At the outer end of each roller on a pool robot, this wheel passes up to 3.2 N m between a drive ring and the roller's tube and turns on a fixed 12 mm axle. Take the tube's open end as zero, outward positive: the tube is 74 mm outside and 67 mm in bore there, with three inner keys 120° apart that end at -3 mm, are about 1.5 mm wide and stand 1.7 mm proud. The drive ring lies from 6.1 to 27.4 mm, its bore 21 mm round with two flats 18 mm apart at mid-length, widening by 0.6° a side toward both ends, and a small gate stub on one end at radius 11.6 mm, beside a flat; a push-on cap follows from 27.5 mm. The inner edge of a rubber track, from 3.5 mm on, runs on a 52 mm diameter. A plain bush 12 × 14 × 9 mm carries 104 N near the outer end, and a fixed cover begins at 35.5 mm; 24,000 wheels a year run in chlorinated water.

Acetal keeps its size in water and suits a push fit, and injection moulding forms key slots, flats and bush seat in one go.

A spigot goes 14 mm into the tube. Its three slots take the keys, each loaded with about 3.2/(3 × 0.033) = 32 N. A disc closes the tube's end, and beyond it a 52 mm ledge carries the track's inner edge.

The hub is 21 mm round with flats 18 mm apart, and holds ring and cap without screws. The ring's bore widens toward both ends and the hub narrows outward, so the flats bear only on the ring's inner half, over about 10 mm. At full torque they see about 3 × 3200/(2 × 5.4² × 10) = 16 MPa at their edges, well below the 60 MPa or so at which acetal yields. The bush sits in the hub's outer end, against a 1.5 mm shoulder, which leaves about 2 mm of wall at the flats. Behind the shoulder the hub is cored out to keep its walls even.

Two shallow pockets beside the flats clear the ring's gate stub, so the ring can go on either way round.

CAD program (CadQuery, mm):

```python
"""Wheel. Keyed into a roller core; its hub carries the wheel ring, the flange and a bush. z runs outward along the axle, and the tube's open end, the brief's zero, lies at z = 170."""

import math
import cadquery as cq

FINE_DRAFT = 0.6  # degrees
CORNER_R = 1.5
SEAT_R = 0.5
CORE_TO = 170
CORE_R = 37
CORE_WALL = 3.5
AXLE_D = 12
TRACK_FROM = 173.5
TRACK_SEAT_R = 28.5
TOOTH_H = 2.5
WHEEL_HUB_D, WHEEL_HUB_FLATS, WHEEL_HUB_TO = 21, 18, 201
LANES_FROM = 176
LANES_TO = 197.5
LANES_MID = (LANES_FROM + LANES_TO) / 2


def lean(depth, angle=FINE_DRAFT):
    """How far a drafted face leans over that depth."""
    return abs(depth) * math.tan(math.radians(angle))


def turned(*points):
    """Revolves an outline of (radius, z) about z; a third number rounds that corner."""
    corners = [at[:2] for at in points]
    outline = cq.Sketch().polygon(corners + corners[:1])
    for at in points:
        if at[2:]:
            corner = cq.selectors.NearestToPointSelector((at[0], at[1], 0))
            outline = outline.reset().vertices(corner).fillet(at[2])
    return cq.Workplane("XZ").placeSketch(outline.reset()).revolve(360, (0, 0), (0, 1))


BUSH_D = 14
BUSH_LONG = 9
BUSH_PRESS = 0.05
SPIGOT_FROM, KEYS = CORE_TO - 14, 3
LEDGE_R = TRACK_SEAT_R - TOOTH_H
RING_GATE_R = 11.6  # the wheel ring is gated on the pulley's end, beside a flat of its bore


def wheel_hub(z):
    """The section of the wheel's hub at z, with its two flats."""
    grow = 2 * math.copysign(lean(z - LANES_MID), LANES_MID - z)
    return (
        cq.Sketch()
        .circle((WHEEL_HUB_D + grow) / 2)
        .rect(2 * WHEEL_HUB_D, WHEEL_HUB_FLATS + grow, mode="i")
        .clean()
    )


web, bore, seat = TRACK_FROM - 0.5, CORE_R - CORE_WALL + 0.03, WHEEL_HUB_TO - BUSH_LONG
slip = lean(CORE_TO - SPIGOT_FROM)

wheel = turned(
    (bore - slip - 2.2, SPIGOT_FROM),
    (bore - slip - 0.6, SPIGOT_FROM),
    (bore - slip, SPIGOT_FROM + 1),
    (bore, CORE_TO, SEAT_R),
    (CORE_R - 1.5, CORE_TO),
    (CORE_R - 1.55, web),
    (LEDGE_R, web, SEAT_R),
    (LEDGE_R - 0.05, LANES_FROM),
    (0, LANES_FROM),
    (0, web),
    (LEDGE_R - 2.5, web, CORNER_R),
    (LEDGE_R - 2, CORE_TO, CORNER_R),
    (bore - 2.7, CORE_TO, CORNER_R),
)

hub = (
    cq.Workplane("XY", origin=(0, 0, LANES_FROM))
    .placeSketch(wheel_hub(LANES_FROM))
    .extrude(WHEEL_HUB_TO - LANES_FROM, taper=FINE_DRAFT)
)
hub_foot = cq.selectors.BoxSelector(
    (-WHEEL_HUB_D / 2 - 1, -WHEEL_HUB_D / 2 - 1, LANES_FROM - 0.1),
    (WHEEL_HUB_D / 2 + 1, WHEEL_HUB_D / 2 + 1, LANES_FROM + 0.1),
    boundingbox=True,
)
wheel = wheel.union(hub).edges(hub_foot).fillet(SEAT_R)

# They clear the stub of the wheel ring's gate, whichever way the ring is put on
gate_pockets = (
    cq.Workplane("XY", origin=(0, 0, LANES_FROM - 0.7))
    .pushPoints([(0, RING_GATE_R), (0, -RING_GATE_R)])
    .circle(3.4 / 2)
    .extrude(0.7, taper=-10)
)
wheel = wheel.cut(gate_pockets)

# The stepped bore: drafted core, axle clearance and the bush's seat with its lead-in
axle_r = (AXLE_D + 0.6) / 2
bush_r = (BUSH_D - BUSH_PRESS) / 2
wheel = wheel.cut(
    turned(
        (0, web),
        (BUSH_D / 2 + lean(seat - 1.5 - web), web),
        (BUSH_D / 2, seat - 1.5),
        (axle_r + lean(0.8, 40), seat - 1.5),
        (axle_r, seat - 0.7),
        (axle_r, seat),
        (bush_r, seat),
        (bush_r, WHEEL_HUB_TO - 0.8),
        (bush_r + lean(0.8, 30), WHEEL_HUB_TO),
        (0, WHEEL_HUB_TO),
    )
)

keyways = (
    cq.Workplane("XY", origin=(0, 0, SPIGOT_FROM - 1))
    .polarArray(CORE_R - 4, 0, 360, KEYS)
    .rect(8, 2.1)
    .extrude(CORE_TO - 2 - (SPIGOT_FROM - 1), taper=FINE_DRAFT)
)
wheel = wheel.cut(keyways)

result = wheel
```
